Behind its seal, a pump's ceramic piston needs a bush that keeps it central. The piston is 10 mm in diameter and strokes 10 mm, up to 127 times a minute. The bush goes in from the rear of a stainless housing, whose bore is 14 mm wide for 14 mm and then steps out to 20 mm. Take that step as datum. A return spring, 13.2 mm inside and 16.8 mm outside, surrounds the piston behind the step and pushes forward with 54 to 88 N. The holder on the piston's rear comes as close as 7 mm behind the step. The bush itself must run without oil or grease, which could creep along the piston into the solvent. Traces of water, methanol, acetonitrile or ethanol may get this far. We make 600 pumps a year with one bush each.

The piston would carry a loose bush along with it, so this one has a rim that the return spring holds against the housing's step. No screw or press fit is needed, and the bush comes out by hand when the head is opened.

PEEK runs dry against polished ceramic without scratching it, and traces of the four solvents do not swell it. I turn it from rod.

The bore is 10.1 mm, which leaves 0.05 mm round the piston. It runs through the whole 14 mm of length. The body is 13.94 mm across and fills 12 mm of the narrow bore.

The rim is 19.5 mm across and 2 mm thick. It has 0.25 mm of room all round in the 20 mm bore, so the body alone centres the bush. Under the spring it sees only 88 / 85 = 1 MPa, and the holder still stops 5 mm short of it.

CAD program (OpenSCAD, mm):

```openscad
// Piston guide. z runs to the rear from the bush's front end; the housing's step, the datum, lies at z = GUIDE_L.

$fn = 96;

PISTON_D = 10;
BARREL_BORE = 20;
GUIDE_D = 14;
GUIDE_L = 12;
GUIDE_RIM = 2;
eps = 0.01;

difference() {
    union() {
        cylinder(d = GUIDE_D - 0.06, h = GUIDE_L + eps);
        translate([0, 0, GUIDE_L])
            cylinder(d = BARREL_BORE - 0.5, h = GUIDE_RIM);
    }
    translate([0, 0, -eps])
        cylinder(r = PISTON_D / 2 + 0.05, h = GUIDE_L + GUIDE_RIM + 2 * eps);
}
```
